The front half of a service robot's lower body needs a smooth painted cover, 60 a year, that hides the equipment and survives knees and luggage indoors. With the datum on the floor under the robot's centre, it rises from a round band of 303 mm radius whose top is at 290 mm, closes in on a trunk 311 mm wide and 207 mm deep at 600 mm, and meets the rear cover in the cross plane through the centre, all within 315 mm of the centre and 615 mm of height. A Ø202 loudspeaker front, whose Ø216 rim is bonded inside the cover, looks forward through it at 400 mm, and two Ø19 sensor barrels at 326 mm, 163 mm either side of the middle; separate brackets are bonded inside to carry it.

The shape is a large open bowl with no detail that has to be crisp, so one forming tool makes it, and 60 a year does not call for a mould. The cover has about 0.30 m² of skin over 0.15 m² of sheet, so its wall averages half the sheet's thickness, and a floor on the tool under the foot would thin it further. So the tool carries two covers, foot to foot. I draw 8 mm ABS sheet over it, which leaves 4 mm on average, and count on a 3 mm wall where it draws thinnest; the first pair has to be measured there.

The tool releases forwards, so the sides lean in by 3° along that direction and nothing undercuts them. Bosses would sink or web in a formed sheet, which is why fixings are bonded on.

The router then cuts every edge and opening. The foot stops 0.6 mm above the band, and the side edges 0.3 mm short of the joint plane. The waist opening, shared with the rear cover, is 314 x 212 mm with 90 mm corners, which leaves a narrow gap round the trunk.

The loudspeaker hole is 204 mm, 1 mm clear all round, and the sensor holes are 21 mm, so neither has to carry the cover or centre it. Only 7 mm of wall is left between the loudspeaker hole and the foot, and the rim bonded behind it backs that strip.

The part in CadQuery (millimetres):

```python
"""Front skirt."""

import math
import cadquery as cq

X = cq.Vector(1, 0, 0)
FORMED_WALL = 3
SEAM = 0.3
SKIRT = ((96, -306, 308, -310, 310, 2.2, 2.05), (200, -303, 307, -310, 310, 2.2, 2.05), (260, -294, 304, -308, 308, 2.2, 2.05),
         (292, -287, 299, -303, 303, 2.2, 2.05), (335, -275, 282, -283, 283, 2.3, 2.15), (400, -253, 254, -251, 251, 2.5, 2.35),
         (480, -221, 217, -221, 221, 2.7, 2.55), (540, -192, 188, -201, 201, 2.9, 2.7), (575, -168, 162, -178, 178, 3, 2.9),
         (598, -140, 132, -150, 150, 3.1, 3.1), (612, -98, 92, -112, 112, 3.1, 3.1))
FORM_DRAFT = 3
BAND_TOP = 290
GRILLE_Z = 400
GRILLE_HOLE = 204
SKIRT_EYE_Y = 163
SKIRT_EYE_Z = 326
WAIST_OPENING = (212, 314, 90)


def even(rows, count):
    """Rows at even steps, on curves that pass through the given ones and never overshoot them."""
    steps = [math.hypot(b[0] - a[0], max(abs(v - u) for u, v in zip(a[1:5], b[1:5]))) for a, b in zip(rows, rows[1:])]
    rates = [[(v - u) / h for u, v in zip(a, b)] for a, b, h in zip(rows, rows[1:], steps)]
    slopes = [rates[0], *([2 * p * q / (p + q) if p * q > 0 else 0 for p, q in zip(a, b)] for a, b in zip(rates, rates[1:])), rates[-1]]
    out = []
    for i in range(count):
        s, k = i * sum(steps) / (count - 1), 0
        while k < len(steps) - 1 and s > steps[k]:
            s, k = s - steps[k], k + 1
        t, h = s / steps[k], steps[k]
        out.append([(1 + 2 * t) * (1 - t) ** 2 * a + t * (1 - t) ** 2 * h * p + t * t * (3 - 2 * t) * b + t * t * (t - 1) * h * q
                    for a, b, p, q in zip(rows[k], rows[k + 1], slopes[k], slopes[k + 1])])
    return out


def half_section(row, draft, count):
    """Evenly spaced points on the front half of a row, counter-clockwise; it leans in by the draft."""
    z, _, front, y0, y1, _, power = row
    half, lean, fine = (y1 - y0) / 2, math.tan(math.radians(draft)) * abs(front), []
    for k in range(241):
        c, s = math.cos(k * math.pi / 240), math.sin(k * math.pi / 240) * (0 < k < 240)
        r = (abs(c) ** power + s ** power) ** (-1 / power)
        fine.append((front * r * s, (y0 + y1) / 2 - (half - lean * r * s) * r * c, z))
    run = [0]
    for a, b in zip(fine, fine[1:]):
        run.append(run[-1] + math.dist(a, b))
    points, i = [], 0
    for k in range(count + 1):
        s = run[-1] * k / count
        while i < 239 and run[i + 1] <= s:
            i += 1
        a, b = cq.Vector(*fine[i]), cq.Vector(*fine[i + 1])
        points.append(a + (b - a) * ((s - run[i]) / (run[i + 1] - run[i])))
    return points


def slope(points, k):
    """The step from point to point along a row of points, at the k-th."""
    if k == 0:
        return points[1] * 2 - points[0] * 1.5 - points[2] * 0.5
    if k == len(points) - 1:
        return points[-1] * 1.5 - points[-2] * 2 + points[-3] * 0.5
    return (points[k + 1] - points[k - 1]) * 0.5


def skirt(inset=0, ends=(0, 0), fine=(32, 18)):
    """The front half of the skirt, solid; inset lies under the skin, ends move its two end faces up."""
    grid = [half_section(row, FORM_DRAFT, fine[1]) for row in even(SKIRT, fine[0])]
    columns, wires = list(zip(*grid)), []
    for i, line in enumerate(grid):
        points = []
        for k, p in enumerate(line):
            if k == 0:
                along = X
            elif k == fine[1]:
                along = X * -1
            else:
                along = slope(line, k)
            q = p - along.cross(slope(columns[k], i)).normalized() * inset
            z = p.z + ends[0] if i == 0 else p.z + ends[1] if i == fine[0] - 1 else q.z
            points.append(cq.Vector(q.x, q.y, z))
        edge = cq.Edge.makeSpline(points, tangents=[slope(points, 0), slope(points, fine[1])],
                                  parameters=list(range(fine[1] + 1)), scale=False)
        wires.append(cq.Wire.assembleEdges([edge, cq.Edge.makeLine(edge.endPoint(), edge.startPoint())]))
    return cq.Workplane(obj=cq.Solid.makeLoft(wires))


foot = BAND_TOP + 0.6
length, width, r = WAIST_OPENING

space = (
    cq.Workplane("XY", origin=(SEAM, 0, foot))
    .box(400 - SEAM, 800, 700 - foot, centered=(False, True, False))
)
waist_opening = (
    cq.Workplane("XY").workplane(offset=500)
    .rect(length, width).extrude(200)
    .edges("|Z").fillet(r)
)
grille_hole = cq.Workplane("YZ").center(0, GRILLE_Z).circle(GRILLE_HOLE / 2).extrude(320)
eyes = (
    cq.Workplane("YZ")
    .pushPoints([(SKIRT_EYE_Y, SKIRT_EYE_Z), (-SKIRT_EYE_Y, SKIRT_EYE_Z)])
    .circle(21 / 2).extrude(320)
)

result = (
    skirt()
    .cut(skirt(FORMED_WALL, (-1, -FORMED_WALL)))
    .intersect(space)
    .cut(waist_opening)
    .cut(grille_hole)
    .cut(eyes)
)
```
